This is the upper skin of a transport robot's removable front cover. With x from the centre line and y forward from the lift axis, it closes a steel wall whose outside has sides at x ±400, a bow of R840 reaching y 575, and chamfers joined by R30 bends centred at (±370, 385.7) and (±267.5, 499.6). Wheel guards take over behind y 84.

A sealing collar of 321 mm inside radius round the lift axis joins it from below. A scanner 102 mm wide stands at the front from y 470, with its plug behind, and looks out from 190 mm above the ground; this skin's top is at 188 mm. M12 screws at (±200, 398) hold it to a bar beneath, and M4 screws at (±298, 205) to pillars. People will step on it, about 1 kN over the bar. 500 a year; the welded cover may be a millimetre out.

The skin has to weld to a steel wall and collar and survive boots, so I use 1.52 mm DC01, laser cut flat and powder coated with the cover. A foot's weight goes into the bar below, so the sheet needs no pressed ribs, and a press tool would hardly pay at this volume.

Its outer edge is flush with the wall's outside, which it sits on, and the seam is there. The lift opening follows the collar's 321 mm radius. The scanner notch is 106 mm wide, 2 mm clear on each side, and runs back to y 437, which leaves 33 mm for the plug. Its inner corners have R6.

Since the cover is welded, its screw holes are generous: 14 mm for M12 and 6 mm for M4, which allow the full millimetre each way. A 5 mm hole would give an M4 screw only half of it, and the sheet is too stiff in its own plane to be eased over for the rest. I ask for 12 mm washers under the M4 screws, whose 7.6 mm heads wouldn't cover a hole that sits a millimetre off. The upper edges are broken by 0.3 mm, by hand on the flat blank, because hands lift the cover there. Fingers also hook under the scanner notch, where no wall or collar covers the lower edge, and the laser leaves that edge sharp, so it is broken by 0.3 mm too before the skin is welded.

CAD program (build123d, mm):

```python
"""Front top. Its underside is z = 0, 186.5 mm above the ground."""

import math
from build123d import *

SIDES = (1, -1)


def polar(radius, angle):
    return radius * math.cos(math.radians(angle)), radius * math.sin(math.radians(angle))


def both(*points):
    """Each point and its twin across the centre line."""
    return [(s * x, y) for s in SIDES for x, y in points]


def outward(angle):
    """The outline's normal, so many degrees round from the long axis."""
    return Vector(*polar(1, 90 - angle))


SKIN_T = 1.52
PLATE_T = 7.94
EDGE_BREAK = 0.3  # on the cut edges that a hand meets, where the piece is too large to tumble
HALF_W, END_Y, END_R, CORNER_R = 400, 575, 840, 30
END_ANGLE, CHAMFER_ANGLE = 19, 48
END_FLAT = 4  # straight between the bow and its corner bend
END_C = Vector(0, END_Y - END_R)
NOSE_C = END_C + outward(END_ANGLE) * (END_R - CORNER_R) + outward(END_ANGLE + 90) * END_FLAT
CHAMFER_L = (HALF_W - CORNER_R - NOSE_C.X) / math.cos(math.radians(CHAMFER_ANGLE))
SIDE_C = NOSE_C + outward(CHAMFER_ANGLE + 90) * CHAMFER_L
FRONT_TOP = 188
ARCH_Z = 87
MUDGUARD_R = 129.5
MUDGUARD_TO = math.degrees(math.acos((FRONT_TOP - SKIN_T - ARCH_Z) / MUDGUARD_R))
OPENING_R = 321  # round the lift
SCANNER_NOTCH_W = 106
SCANNER_NOTCH_Y = 437
TOP_SCREW = (200, 398)  # with these two screws and the rear cover's two out, their M12 threads take eye bolts (DIN 580) to hoist or tow by
TOP_SCREW_HOLE_D = 14
TOP_PILLAR_Y = 205
TOP_PILLAR_HOLE_D = 6  # a millimetre each way for M4, under 12 mm washers
RIB_X = 302  # outer face of the side ribs
TOP_PILLARS = both((RIB_X - PLATE_T / 2, TOP_PILLAR_Y))


def holes(points, d, plane=Plane.XY, reach=400):
    """Through holes square to a plane."""
    with Locations(plane), Locations(*points):
        Cylinder(d / 2, reach, mode=Mode.SUBTRACT)


def rim(inset, start):
    """One end's outline, so far inside the shell's face, from y = start on one side round to the other."""
    r = CORNER_R - inset
    right = [Vector(HALF_W - inset, start), SIDE_C + outward(90) * r, SIDE_C + outward(CHAMFER_ANGLE) * r, NOSE_C + outward(CHAMFER_ANGLE) * r,
             NOSE_C + outward(END_ANGLE) * r, END_C + outward(END_ANGLE) * (END_R - inset)]
    points = right + [Vector(-p.X, p.Y) for p in reversed(right)]
    with BuildLine(mode=Mode.PRIVATE) as path:
        for a, b, radius in zip(points, points[1:], (0, r, 0, r, 0, END_R - inset, 0, r, 0, r, 0)):
            RadiusArc(a, b, -radius) if radius else Line(a, b)
    return path.wire()


def plan(inset, start):
    """The area inside that outline."""
    with BuildSketch(mode=Mode.PRIVATE) as area:
        with BuildLine():
            add(rim(inset, start))
            Line((inset - HALF_W, start), (HALF_W - inset, start))
        make_face()
    return area.sketch


with BuildPart() as top:
    with BuildSketch():
        add(plan(0, (MUDGUARD_R + SKIN_T) * math.sin(math.radians(MUDGUARD_TO))))
        Circle(OPENING_R, mode=Mode.SUBTRACT)
        with Locations((0, END_Y)):
            RectangleRounded(SCANNER_NOTCH_W, 2 * (END_Y - SCANNER_NOTCH_Y), 6, mode=Mode.SUBTRACT)
    extrude(amount=SKIN_T, dir=(0, 0, 1))
    chamfer(top.edges().group_by(Axis.Z)[-1], EDGE_BREAK)
    notch = [edge for edge in top.edges().group_by(Axis.Z)[0] if abs((edge @ 0.5).X) < SCANNER_NOTCH_W / 2 + 1 and (edge @ 0.5).Y > SCANNER_NOTCH_Y - 1]
    chamfer(notch, EDGE_BREAK)  # fingers hook under it
    holes(both(TOP_SCREW), TOP_SCREW_HOLE_D)
    holes(TOP_PILLARS, TOP_PILLAR_HOLE_D)

result = top.part
```
